Users set the speed of a workshop machine at this small front panel, and plug in its 12 V supply there. It lies on a 6.35 mm board that has a 50 x 22 mm window and four M3 screw holes on a 59 x 31 mm rectangle, both about the panel's centre. The power jack has an 8 mm thread and sits 17 mm left of centre. The potentiometer, 13.5 mm right of centre, has a 7 mm threaded bush and a 2 mm peg 7.5 mm below it that must stop the body turning. Its knob is 16 mm across and turns through 300 degrees; the setting has to be readable and repeatable. Resin drips and fingers reach the front. The run is 100 a year.

A panel this small only has to hold two parts and show a scale. Black acrylic, 3 mm thick, does both: resin drips wipe off, and the laser engraves the marks. In solid black these come out a dull grey, so white acrylic paint is wiped into them to make the scale readable. Cutting and marking happen on the same machine, so no printing is needed.

The outline is 70 x 42 mm with 4 mm corners, which covers the window and leaves 5.5 mm from the screw centres to the edge. The jack gets an 8.2 mm hole and the bush 7.3 mm. A 2.3 mm hole, centred 7.5 mm below the bush's centre, takes the peg. If the nut slips when the knob reaches its end, the body can turn 1.1 degrees either way with the bush centred in its hole. A 3.4 mm hole like the screws', centred at 7.8 mm, is too wide to hold the setting: it lets the body turn 4.7 degrees either way, in all almost a third of a 30-degree step.

Eleven ticks divide the 300 degrees into ten steps. They run from 10 to 13 mm from the knob's centre, outside its 8 mm radius, and so stay visible. They are 0.3 mm deep.

The part in CadQuery (millimetres):

```python
"""Control panel."""

import cadquery as cq

PLAY = 0.3
CLEAR = {3: 3.4, 4: 4.5, 6: 6.6, 8: 8.2}
TICK = 0.3
PANEL_W = 70
PANEL_H = 42
PANEL_T = 3
PANEL_SCREWS = (59, 31)
JACK_X, POT_X = -17, 13.5
DIAL_R, DIAL_TICK, DIAL_SWEEP, DIAL_TICKS = 11.5, 3, 300, 11

POT_BUSH_D, POT_PEG, POT_PEG_D = 7, 7.5, 2  # 16 mm potentiometer: M7 x 0.75 bush, and a peg beside it that stops the body turning

panel = (
    cq.Workplane("XY")
    .box(PANEL_W, PANEL_H, PANEL_T, centered=(True, True, False))
    .edges("|Z")
    .fillet(4)
    .faces(">Z")
    .workplane(origin=(0, 0, PANEL_T))
    .rarray(*PANEL_SCREWS, 2, 2)
    .hole(CLEAR[3])
    .pushPoints([(JACK_X, 0)])
    .hole(CLEAR[8])
    .pushPoints([(POT_X, 0)])
    .hole(POT_BUSH_D + PLAY)
    .pushPoints([(POT_X, -POT_PEG)])
    .hole(POT_PEG_D + PLAY)
)

panel = (
    panel.faces(">Z")
    .workplane(origin=(POT_X, 0, PANEL_T))
    .polarArray(DIAL_R, 90 - DIAL_SWEEP / 2, DIAL_SWEEP, DIAL_TICKS)
    .rect(DIAL_TICK, TICK)
    .cutBlind(-TICK)  # engraved, then filled with white acrylic paint
)

result = panel
```
